Four nested leg springs press a cable into a copper trough with 85 to 250 N together, the most on the thickest, and this is the innermost. Measured from their common axle, it goes round a core of 10.7 mm diameter and inside the next spring's bend of 6.45 mm radius; its upper leg runs toward the block's middle and is pressed down with the others, passing between two steel hooks 13 mm apart that stand 17 to 22 mm from the axle. Its lower leg reaches into a trough 16.4 mm wide whose floor, 5 mm wide between 45° flanks, lies 26.5 mm below the axle, and must bear on conductors whose tops are 20 mm (25 mm²) to 13 mm (95 mm²) below it, for years without retightening. The yearly need is 200,000.

The spring is blanked from stainless spring strip, formed and stress relieved. It has the tightest bend of the pack. For a given change of curvature, stress rises with thickness, so it gets the thinnest strip, 0.61 mm.

The main bend has an inner radius of 5.8 mm, 0.45 mm more than the core, because it shrinks as a cable closes it. The strip is 16 mm wide at the bend. Both legs neck to 12.4 mm, which leaves 0.3 mm on each side between the hooks.

The upper leg has a 22° knee that matches the rest of the pack. The lower one kinks by 32° toward the cable and narrows to 7 mm at the edge, to enter the V. With no cable the edge hangs about 2.8 mm above the floor, so even the thinnest conductor, which stands 6.5 mm high, bends it by about 3.7 mm. The tightest radius, 3.1 mm at the knee, is five thicknesses.

The model, in OpenSCAD:

```openscad
// Inner spring.

$fn = 96;

LEAVES = [[0.61, 8.6, 7], [0.76, 7.7, 8], [0.91, 5.8, 9.6], [0.91, 4.8, 11]];  // thickness, tip length, tip width
INNER_R = 5.8;  // the inner bend is wider than what it holds, for it shrinks as a cable closes it
NEST = 0.04;
// upper leg: its knee nests in the next spring's
LEG_RISE = 8;
THIGH = 14;
KNEE = 22;
KNEE_R = 3.1;
SHIN = 8.1;
WRAP = 141;
LOWER_LEG = 15.5;
KINK = 32;
KINK_R = 3.7;
LEAF_W = 16;
NECK_W = 12.4;
NECK_FROM = 8;
TAPER_L = 4;
PACK_T = LEAVES[0][0] + LEAVES[1][0] + LEAVES[2][0] + LEAVES[3][0] + 3 * NEST;

t = LEAVES[0][0];
tip = LEAVES[0][1];
tip_w = LEAVES[0][2];
radius = INNER_R + t / 2;
down = LEG_RISE + WRAP;

// Each run: straight length, turn, inner radius of the turn
UPPER_RUNS = [[THIGH, KNEE, KNEE_R], [SHIN, 0, 0]];
LOWER_RUNS = [[0, -WRAP, INNER_R], [LOWER_LEG, KINK, KINK_R + PACK_T - t], [tip, 0, 0]];

function polar(radius, angle) = [-radius * sin(angle), -radius * cos(angle)];

// A station on the middle line is [x, y, heading]
function ahead(s, length) = [s[0] + length * cos(s[2]), s[1] + length * sin(s[2]), s[2]];

function bend(s, radius, turn) =
    let (r = sign(turn) * radius, steps = ceil($fn * abs(turn) / 360))
    [for (i = [0:steps])
        let (h = s[2] + turn * i / steps)
        [s[0] + r * (sin(h) - sin(s[2])), s[1] + r * (cos(s[2]) - cos(h)), h]];

// The middle line of a bent strip.
function leg(start, runs, i = 0) =
    i == len(runs) ? [] :
    let (
        run = runs[i],
        s = ahead(start, run[0]),
        part = run[1] == 0 ? [s] : bend(s, run[2] + t / 2, run[1])
    )
    concat(part, leg(part[len(part) - 1], runs, i + 1));

// Down the left side of a leg and back up its right side
function outline(line) = concat(
    [for (s = line) [s[0] - t / 2 * sin(s[2]), s[1] + t / 2 * cos(s[2])]],
    [for (i = [len(line) - 1:-1:0])
        let (s = line[i])
        [s[0] + t / 2 * sin(s[2]), s[1] - t / 2 * cos(s[2])]]
);

top = polar(radius, 180 + LEG_RISE);
upper = leg([top[0], top[1], 180 - LEG_RISE], UPPER_RUNS);
lower = leg([top[0], top[1], -LEG_RISE], LOWER_RUNS);
lower_tip = lower[len(lower) - 1];

// A leg spring about its axle
module leaf(width) {
    rotate([90, 0, 90])
        linear_extrude(width, center = true)
            polygon(concat(outline(lower), outline(upper)));
}

// The plane of a spring's leg, with y in its heading
module along(point, heading) {
    translate([0, point[0], point[1]])
        rotate([heading, 0, 0])
            children();
}

module both_sides(height, points) {
    for (m = [0, 1])
        mirror([m, 0, 0])
            linear_extrude(height, center = true)
                polygon(points);
}

module neck() {
    both_sides(16, [
        [LEAF_W - NECK_W / 2, NECK_FROM - TAPER_L],
        [LEAF_W, 40],
        [NECK_W / 2, 40],
        [NECK_W / 2, NECK_FROM + TAPER_L]
    ]);
}

difference() {
    leaf(LEAF_W);

    // Both legs are necked
    along(top, 180 - LEG_RISE) neck();
    along(polar(radius, 180 + down), -down) neck();

    // The clamping edge narrows to enter the busbar's V
    along(lower_tip, KINK - down)
        both_sides(2 * t, [
            [tip_w / 2, 0],
            [NECK_W - tip_w / 2, -2 * TAPER_L],
            [LEAF_W, 1],
            [tip_w / 2, 1]
        ]);
}
```
